Everything in a robot's bag gripper hangs from one part under the tool flange. Origin: the flange axis. Positions are x, y in mm.

- Flange: M12 threads on a 160 circle, used at 60°, 90°, 120°, 240°, 270° and 300°. 12 mm dowel at (80, 0), kept by this part. Gauge pin, 8 mm, at (0, 100).
- Centring piece: 40 mm spigot at the origin.
- M6 screws from above: edge rails (±212.3, ±160 and ±315), (±56, ±327.3); beams (±136, ±100 and ±262); lugs (91, −84), (91, −124) and their opposites through the origin; press cylinder (±14, ±32).
- Valves: M5 from below at (172, ±60). Pressure switch: M12 stem, screwed into this part from above, at (100, −268).
- Hose and lead pass at y 165, a thin lead at y −228.
- The rails' outer faces are 450 × 680 apart.
- Load: 1.4 kN at y ±292 in a hard stop.
- Dust; 200 a year.

All neighbours bolt to one level, so a flat plate is enough. Plate of 6061-T6, 9.53 mm thick, is cut by laser to 450 × 680 mm, flush with the rails.

The hose and leads need openings. Slots 250 mm long lie at y ±165, 20 mm wide, and at y ±228, 10 mm wide. The weakest section is at the wider slot, where about 190 mm of plate remains. There 1.4 kN at 132 mm gives 185 N·m, or 64 MPa even without help from the beams. The alloy yields near 275 MPa.

The laser leaves the outline and slots. The 40 mm bore centres the hand, so it is machined, and the dowel's hole is reamed in the same set-up. The other holes are drilled in a jig. Those for the valves and the switch are then tapped M5 and M12; they are drawn at full thread size. The dowel's hole is 0.03 mm under size and keeps the dowel in when the hand is taken off. The gauge pin's hole is 13.5 mm, so the plate never disturbs the zero setting. Edges are broken by 0.5 mm for the hands that lift it, and the plate is anodised.

The part in FreeCAD (millimetres):

```python
"""Gripper plate."""

import math
import FreeCAD as App
import Part
from FreeCAD import Vector


def polar(radius, angle, about=(0, 0)):
    return (about[0] + radius * math.cos(math.radians(angle)), about[1] + radius * math.sin(math.radians(angle)))


def bolt_circle(d, count, start=0, about=(0, 0)):
    return [polar(d / 2, start + 360 * k / count, about) for k in range(count)]


def corners(x, y):
    return [(x, y), (-x, y), (-x, -y), (x, -y)]


LEAD_IN = 1
EDGE_BREAK = 0.5
CLEAR = {3: 3.4, 4: 4.5, 5: 5.5, 6: 6.6, 8: 9, 10: 11, 12: 13.5, 16: 17.5, 20: 22}
PIN_GRIP = 0.03
WRIST_ZERO = polar(100, 90)
TOOL_SCREWS, TOOL_DOWEL, TOOL_DOWEL_D = bolt_circle(160, 12)[1:], polar(80, 0), 12  # ISO 9409-1-160-11-M12
PALM_X, PALM_Y, PALM_T = 450, 680, 9.53
PALM_SLOTS = [(165, 250, 20), (228, 250, 10)]
RAIL_W = 25.4
SIDE_RAIL_SCREWS, END_RAIL_SCREWS = (-315, -160, 160, 315), (-56, 56)
HAND_SCREWS = TOOL_SCREWS[1:4] + TOOL_SCREWS[7:10]
BEAM_X, BEAM_Y = 136, (-262, -100, 100, 262)
LEVER_X = 91
LUG_Y = (-84, -124)
PRESSER_SCREWS = corners(14, 32)
VALVE_SCREWS, SWITCH_AT = [(172, -60), (172, 60)], (100, -268)


def slot(y, length, width):
    """A slot along X through the plate, centred at (0, y)."""
    r = width / 2
    x = length / 2 - r
    z = -PALM_T
    a, b = Vector(-x, y - r, z), Vector(x, y - r, z)
    c, d = Vector(x, y + r, z), Vector(-x, y + r, z)
    outline = Part.Wire([
        Part.LineSegment(a, b).toShape(),
        Part.Arc(b, Vector(x + r, y, z), c).toShape(),
        Part.LineSegment(c, d).toShape(),
        Part.Arc(d, Vector(-x - r, y, z), a).toShape(),
    ])
    return Part.Face(outline).extrude(Vector(0, 0, PALM_T))


def holes(spots, d, z0, z1):
    """Round holes at spots, from z0 to z1."""
    return [Part.makeCylinder(d / 2, abs(z1 - z0), Vector(x, y, min(z0, z1))) for x, y in spots]


def seat(d, z0, z1):
    """A bored seat from its mouth at z0, with a lead-in, to z1."""
    mouth, way = Vector(0, 0, z0), Vector(0, 0, z1 - z0)
    bore = Part.makeCylinder(d / 2, abs(z1 - z0), mouth, way)
    return bore.fuse(Part.makeCone(d / 2 + LEAD_IN, d / 2, LEAD_IN, mouth, way))


RAIL_X, RAIL_Y = (PALM_X - RAIL_W) / 2, (PALM_Y - RAIL_W) / 2
LUG_SCREWS = [(way * LEVER_X, way * y) for way in (1, -1) for y in LUG_Y]
BEAM_SCREWS = [(way * BEAM_X, y) for way in (1, -1) for y in BEAM_Y]
RAIL_SCREWS = [(way * RAIL_X, y) for way in (1, -1) for y in SIDE_RAIL_SCREWS] + [(x, way * RAIL_Y) for way in (1, -1) for x in END_RAIL_SCREWS]
CENTRING_D = 40

plate = Part.makeBox(PALM_X, PALM_Y, PALM_T, Vector(-PALM_X / 2, -PALM_Y / 2, -PALM_T))
plate = plate.makeFillet(2, [e for e in plate.Edges if e.BoundBox.ZLength > PALM_T / 2])
plate = plate.cut([slot(way * y, length, width) for y, length, width in PALM_SLOTS for way in (1, -1)])
plate = plate.makeChamfer(EDGE_BREAK, [e for e in plate.Edges if e.BoundBox.ZLength < 0.01])

cuts = [seat(CENTRING_D, 0, -PALM_T)]
cuts += holes([*HAND_SCREWS, WRIST_ZERO], CLEAR[12], 0, -PALM_T)
cuts += holes([TOOL_DOWEL], TOOL_DOWEL_D - PIN_GRIP, 0, -PALM_T)
cuts += holes(RAIL_SCREWS + BEAM_SCREWS + LUG_SCREWS + PRESSER_SCREWS, CLEAR[6], 0, -PALM_T)
cuts += holes(VALVE_SCREWS, 5, 0, -PALM_T)
cuts += holes([SWITCH_AT], 12, 0, -PALM_T)

result = plate.cut(cuts)
Part.show(result)
```
